Behind the roller of a robot cleaner, an upright duct leads dirt to the bin. Heights z are taken from the floor, and y forward from the wheels' axle. The duct is an ABS moulding, open below, 70 mm wide inside and from y 5.25 to 24; its walls close in by 0.55° toward the top. The bin's inlet, 62 mm wide, is in the rear wall with its sill at z 56.5. The roller sweeps a radius of 19 mm about y 37, z 18, in a chamber of 19.6 mm radius, and a guard closes the underside at z 11. Without another piece, dirt would drop into the corner behind the roller. The piece wanted fills that gap and guides the dirt to the sill. It bears grit, and about 1.6 N from the suction. One goes into each of 50,000 robots a year.

Dirt leaves the roller at its rear rim and must arrive at the sill without meeting a ledge. A flat plate does that. It starts at y 17.4, z 11.55, directly behind the chamber and just above the guard, and runs 46 mm up to the sill, leaning back 13° from upright.

The plate is 69.9 mm wide at its foot and tapers as the duct does, so only about 0.05 mm is left at each side. It is moulded in ABS like the duct, and cement bonds the two well.

A plate 1.6 mm thick has little edge to cement. I add a cheek along each side, which makes the edge 4.4 mm deep. The cheeks stop 14 mm short of the top, because farther up they would run into the duct's rear wall. The upper corners are drawn in by 0.6 mm over the last 4 mm.

CAD program (FreeCAD, mm):

```python
"""Duct ramp. Closes the duct's foot, and leads the dirt from the roller's rim up to the inlet's sill. y runs up its face, which lies on z = 0."""

import math
import FreeCAD as App
import Part
from FreeCAD import Vector

THIN = 2.0
DRAFT, TALL_DRAFT = 1.0, 0.55
ROLLER_Y = 37
GUARD_Z = 9
CHAMBER_R = 19.6
CHAMBER_Z = GUARD_Z + THIN + 0.1
DUCT_X = 37
DUCT_Y = (3.25, 26)
INLET = (62, 12)
INLET_Z = 62.5
RAMP_T = 1.6


def around(points):
    """A symmetric outline from its right half, listed from rear to front."""
    return [Vector(x, y, 0) for x, y in [*points, *[(-x, y) for x, y in reversed(points) if x]]]


def inset(points, amount):
    """A convex counterclockwise outline with its sides moved inward; a negative amount moves them outward."""
    normals = []
    for a, b in zip(points, [*points[1:], points[0]]):
        side = b - a
        normals.append(Vector(-side.y, side.x, 0).normalize())
    return [p + (m + n) * (amount / (1 + m.dot(n)))
            for p, m, n in zip(points, [normals[-1], *normals[:-1]], normals)]


def tapered(points, z0, z1, draft=DRAFT):
    """The solid that has the outline's size at z0 and narrows toward z1."""
    lower = [p + Vector(0, 0, z0) for p in points]
    upper = [p + Vector(0, 0, z1) for p in inset(points, lean(z1 - z0, draft))]
    loops = [lower[::-1], upper]
    for i in range(len(points)):
        j = (i + 1) % len(points)
        loops.append([lower[i], lower[j], upper[j], upper[i]])
    shell = Part.Shell([Part.Face(Part.makePolygon([*loop, loop[0]])) for loop in loops])
    solid = Part.Solid(shell)
    if solid.Volume < 0:
        shell.reverse()
        solid = Part.Solid(shell)
    return solid


def lean(height, draft=TALL_DRAFT):
    return height * math.tan(math.radians(draft))


RAMP_FOOT, RAMP_HEAD = (ROLLER_Y - CHAMBER_R, CHAMBER_Z + 0.45), (DUCT_Y[0] + THIN + 2.05, INLET_Z - INLET[1] / 2)

length, foot = math.dist(RAMP_FOOT, RAMP_HEAD), DUCT_X - THIN - 0.06
head = foot - lean(RAMP_HEAD[1] - RAMP_FOOT[1])
plate = around([(foot, 0), (head, length - 4), (head - 0.6, length)])


def beside(amount, y):
    """The point at y on the plate's right side, moved inward by the amount."""
    a, b = inset(plate, amount)[:2]
    return a + (b - a) * ((y - a.y) / (b.y - a.y))


ramp = tapered(plate, 0, RAMP_T + 2.8, TALL_DRAFT)

# cemented to the duct's walls
cheek = tapered(
    [beside(1.3, 4), beside(-1, 4), beside(-1, length - 14), beside(1.3, length - 14)],
    RAMP_T, RAMP_T + 2.8)
cheeks = [cheek, cheek.mirror(Vector(0, 0, 0), Vector(1, 0, 0))]

pocket = Part.makeBox(2 * DUCT_X, length + 4, 2.8, Vector(-DUCT_X, -2, RAMP_T))
for one in cheeks:
    pocket = pocket.cut(one)

result = ramp.cut(pocket)
Part.show(result)
```
